Three removable closures shut the outlet valve wells of a washer pump. Depths are from the flat pad in which the wells open.

- Well: 12.3 mm bore to 2.4 mm deep, with a lead-in; M12 × 1 thread to 9.5 mm.
- Below lies a valve whose top is 8.3 mm deep. A nub on it, 3 mm across, stands 1.6 mm higher. The valve may have a few tenths of end play, no more.
- The wells are 14.5 mm apart, and all three closures sit side by side.
- Pressure: 14.5 MPa pulsating, 22 MPa at proof, sealed at the 12.3 mm bore.
- Must come out for service with a common tool.
- Wet with tap water.
- 300,000 a year.

At proof the water pushes with 22 × 119 mm² = 2.6 kN, which the M12 thread carries. Stainless steel 304 stands the water. At 300,000 a year the plug is cold-headed, with thread and groove rolled, so hardly any metal is lost.

The wells' 14.5 mm pitch sets the head: at 14.3 mm across, neighbours just clear. No spanner fits between them, so the drive is a 6 mm hexagon socket, 5 mm deep.

An O-ring groove, 9.9 mm across, lies directly under the head. In the 12.3 mm bore it leaves 1.2 mm for a 1.5 mm cord, a squeeze of 20%. The head lands on the pad, so the plug's depth doesn't depend on how hard it is tightened.

The shank ends 8 mm deep, 0.3 mm above the valve. A shallow dimple, 4 to 4.5 mm across and 1.8 mm deep, clears the nub, and 3.8 mm of metal remains between dimple and socket.

The part in FreeCAD (millimetres):

```python
"""Valve plug."""

import math

import FreeCAD as App
import Part
from FreeCAD import Vector

LEAD = 0.4  # chamfer of the head's outer edge
PLUG_L, PLUG_THREAD = 8, 12
NUB_D, NUB_H = 3, 1.6  # pliers draw the valve out by it
PLUG_HEAD_D, PLUG_HEAD_H, PLUG_KEY, PLUG_KEY_DEPTH = 14.3, 2.6, 6, 5
PLUG = [(PLUG_THREAD - 1.2, -PLUG_L), (PLUG_THREAD, 0.6 - PLUG_L), (PLUG_THREAD, 0), (PLUG_HEAD_D, 0), (PLUG_HEAD_D, PLUG_HEAD_H - LEAD), (PLUG_HEAD_D - 2 * LEAD, PLUG_HEAD_H)]
PLUG_DIMPLE, PLUG_GROOVE = [(NUB_D + 1, NUB_H + 0.2 - PLUG_L), (NUB_D + 1.5, -PLUG_L)], (9.9, -2.2, 0)


def turned(outline, grooves=()):
    """A body of revolution about z."""
    points = [(0, outline[0][1]), *[(d / 2, z) for d, z in outline], (0, outline[-1][1])]
    profile = Part.makePolygon([Vector(x, 0, z) for x, z in points + points[:1]])
    body = Part.Face(profile).revolve(Vector(0, 0, 0), Vector(0, 0, 1), 360)
    for d, start, end in grooves:
        base = Vector(0, 0, start)
        ring = Part.makeCylinder(d / 2 + 10, end - start, base).cut(Part.makeCylinder(d / 2, end - start, base))
        body = body.cut(ring)
    return body


key_r = PLUG_KEY / math.cos(math.pi / 6) / 2
corners = [
    Vector(key_r * math.cos(i * math.pi / 3), key_r * math.sin(i * math.pi / 3), PLUG_HEAD_H)
    for i in range(6)
]
key = Part.Face(Part.makePolygon(corners + corners[:1])).extrude(Vector(0, 0, -PLUG_KEY_DEPTH))
plug = turned(PLUG_DIMPLE + PLUG, [PLUG_GROOVE]).cut(key).removeSplitter()

result = plug
Part.show(result)
```
